Three joints of a hand crimping tool use the same pin, which makes 150,000 a year. At each joint two outer plates, 3 mm thick, have their outer faces 11.2 mm apart, and a pair of inner plates, 5 mm thick together, turns between them. All holes are 6.0 mm. The most heavily loaded joint carries 13 kN from the inner plates to the outer ones at the end of every stroke, while turning through less than 20°. The pin goes in from behind and is held in front by a DIN 6799 size 5 E-clip, 0.7 mm thick. The joints see dust and an occasional drop of oil.

The pin works in double shear: 13,000 / (2 × 27.7 mm²) = 235 MPa on a 5.94 mm shank. 42CrMo4 hardened to 50 HRC carries that with a good margin and resists wear in the hardened plates. The 0.06 mm of play lets the joint turn under a film of oil.

A 9 mm head, 1.5 mm thick, stops the pin behind. The clip's groove is 5 mm in diameter and 0.75 mm wide. It starts 0.3 mm beyond the front plate, so thickness tolerances in the stack can't jam the joint. Another 1.55 mm of shank beyond the groove, rounded at its end, backs up the clip.

At this volume the pin is cold headed and its groove rolled. Only the shank is ground after hardening, since it is the one surface that sets the fit.

CAD program (CadQuery, mm):

```python
"""Pivot pin."""

import cadquery as cq

T, SIDE_T = 2.5, 3  # each inner plate; each outer plate
PLAY, FIT = 0.1, 0.06  # between inner and outer plates; of the pin in its holes
INNER = T + PLAY  # inner faces of the outer plates, from the middle of the stack
OUTER = INNER + SIDE_T
PIVOT_HOLE = 6
PIVOT_D = PIVOT_HOLE - FIT
PIVOT_TIP = 8.2
PIVOT_HEAD = (9, 1.5)
CLIP_T, CLIP_PLAY, CLIP_Z = 0.7, 0.05, OUTER + 0.3  # the end play takes up the tolerance of the plates
CLIP_GROOVE = 5


def pin_head(head):
    d, h = head
    return (
        cq.Workplane("XY", origin=(0, 0, -OUTER - h))
        .circle(d / 2)
        .extrude(h)
        .faces("<Z")
        .edges()
        .fillet(0.5)
    )


def pin_shank(z, tip):
    shank = (
        cq.Workplane("XY", origin=(0, 0, -OUTER))
        .circle(PIVOT_D / 2)
        .extrude(OUTER + tip)
        .faces(">Z")
        .edges()
        .fillet(0.5)
    )
    groove = (
        cq.Workplane("XY", origin=(0, 0, z))
        .circle(PIVOT_D)
        .circle(CLIP_GROOVE / 2)
        .extrude(CLIP_T + CLIP_PLAY)
    )
    return shank.cut(groove)


result = pin_head(PIVOT_HEAD).union(pin_shank(CLIP_Z, PIVOT_TIP))
```
